Each driven wheel of a small indoor robot slides on a 12 mm keyed axle, and this part keeps it there. Take the wheel hub's outer end face as datum: the axle stops 0.5 mm inside it and has an M6 thread in its end. The face lies at the bottom of a recess 58 mm across and 5 mm deep, and nothing may stand out past the rim. A sideways shove can pull on the wheel with about 150 N. The wheel comes off now and then for service. Ten a year.

The recess sets the thickness: 5 mm fills it exactly, and a countersunk M6 head then lies flush with the rim. The countersink is 3.4 mm deep, which leaves about 1.6 mm of metal below it.

An outside diameter of 25 mm gives the washer a broad seat round the 12 mm bore and its keyway. Because the axle ends 0.5 mm short of the hub face, the screw presses the washer on the hub and not on the axle. The 150 N shove spreads over more than 300 mm², under 0.5 MPa, so strength doesn't choose the material. Free-cutting brass turns and parts off cleanly and needs no coating. Both rims have a 0.5 mm chamfer for the fingers.

The part in build123d (millimetres):

```python
"""Wheel washer."""

from build123d import *

CLEAR = {3: 3.4, 4: 4.5, 5: 5.5, 6: 6.6}
SINK = 2.24  # ISO 10642 head, in diameters


def sleeve_turn(bore, outside, length, edge=0.3):
    return [(bore, 0, edge * bool(bore)), (outside, 0, edge), (outside, length, edge), (bore, length, edge * bool(bore))]


WHEEL_WASHER_TURN = sleeve_turn(CLEAR[6], 25, 5, 0.5)


def chamfered(section):
    """The (radius, height) corners of a turned section."""
    corner, points = [Vector(d / 2, z) for d, z, _ in section], []
    for k, (_, _, edge) in enumerate(section):
        near = (corner[k - 1], corner[(k + 1) % len(corner)])
        points += [corner[k] + (n - corner[k]).normalized() * edge for n in near] if edge else [corner[k]]
    return [(p.X, p.Y) for p in points]


def half_section(section):
    return Face(Wire.make_polygon([(r, 0, z) for r, z in chamfered(section)]))


def cutter(*steps):
    """Cuts a hole of (diameter, depth) steps at each current location."""
    section = [(0, 0, 0), *[(d, -depth, 0) for d, depth in steps]]
    if steps[-1][0]:
        section.append((0, -steps[-1][1], 0))
    add(Solid.revolve(half_section(section), 360, Axis.Z), mode=Mode.SUBTRACT)


def countersunk(m, depth):
    cutter((SINK * m, 0), (CLEAR[m], (SINK * m - CLEAR[m]) / 2), (CLEAR[m], depth))


with BuildPart() as washer:
    revolve(half_section(WHEEL_WASHER_TURN), Axis.Z)
    with Locations((0, 0, WHEEL_WASHER_TURN[-1][1])):
        countersunk(6, 4)

result = washer.part
```
